Fitters who hoist a robot's turret need places for two M16 lifting eyes on its left side, beside the swing motor, and this part provides them. It sits on an upright milled face 237 mm wide with two M12 threads, 20 mm deep and 110 mm apart on a level line; the face ends 42 mm above that line, and the motor's flange and screw heads beside it rise 32 mm higher still. One eye may have to carry half of the 370 kg turret, 1.8 kN straight up, and the part stays on the machine in a dry hall, 300 a year.

This is a thick plate with threads in its upper edge. I cut it from 38.1 mm S235, because the 35 mm collar of an M16 eye then rests fully on the edge.

- The top edge is 112 mm above the screws, so the eyes stand 38 mm above the motor's screw heads.
- The upper part is 235 mm wide and the lower one 180 mm. That spreads the eyes to 165 mm apart, with solid metal round each thread.
- The M16 threads are 28 mm deep, in a head 46 mm high.
- Two M12 screws pass through 13.5 mm holes. M12 × 55 screws enter the turret by 17 mm of its 20.

The pull acts 19 mm out from the face, a moment of 1,800 × 0.019 = 34 N m. Over the 42 mm up to the face's edge, that adds only about 0.8 kN of tension to the two screws together.

The part in OpenSCAD (millimetres):

```openscad
// Lifting block. y is up, and the line of the two screws is y = 358; x = 0 is the middle of the turret's milled face, on which the side at z = 38.1 lies.

$fn = 96;

PITCH = 2;       // M16
TAP_DRILL = 14;  // M16
CLEAR = 13.5;    // M12
LIFT_BOLTS = [[-88, 358], [22, 358]];
LIFT_T = 38.1;
LIFT_OUTLINE = [[-140, 334], [40, 334], [40, 424], [75, 424], [75, 470], [-160, 470], [-160, 424], [-140, 424]];
LIFT_TAPS = [[-125, LIFT_T / 2], [40, LIFT_T / 2]];  // x, z
eps = 0.01;

// A polygon; radius rounds all its corners.
module outline(points, radius) {
    offset(r = radius)
        offset(r = -2 * radius)
            offset(delta = radius)
                polygon(points);
}

// A blind tapped hole, down from z = 0; d is the thread's size.
module tap(d, depth) {
    r = d / 2;
    core = TAP_DRILL / 2;
    end = depth + 3 * PITCH;
    rotate_extrude()
        polygon([[0, eps], [r, eps], [r, -depth], [core, -depth], [core, -end], [0, -end - 0.6 * core]]);
}

difference() {
    linear_extrude(LIFT_T)
        outline(LIFT_OUTLINE, 5);

    // screws
    for (p = LIFT_BOLTS)
        translate([p[0], p[1], -eps])
            cylinder(d = CLEAR, h = LIFT_T + 2 * eps);

    // lifting eyes
    for (p = LIFT_TAPS)
        translate([p[0], LIFT_OUTLINE[4][1], p[1]])
            rotate([-90, 0, 0])
                tap(16, 28);
}
```
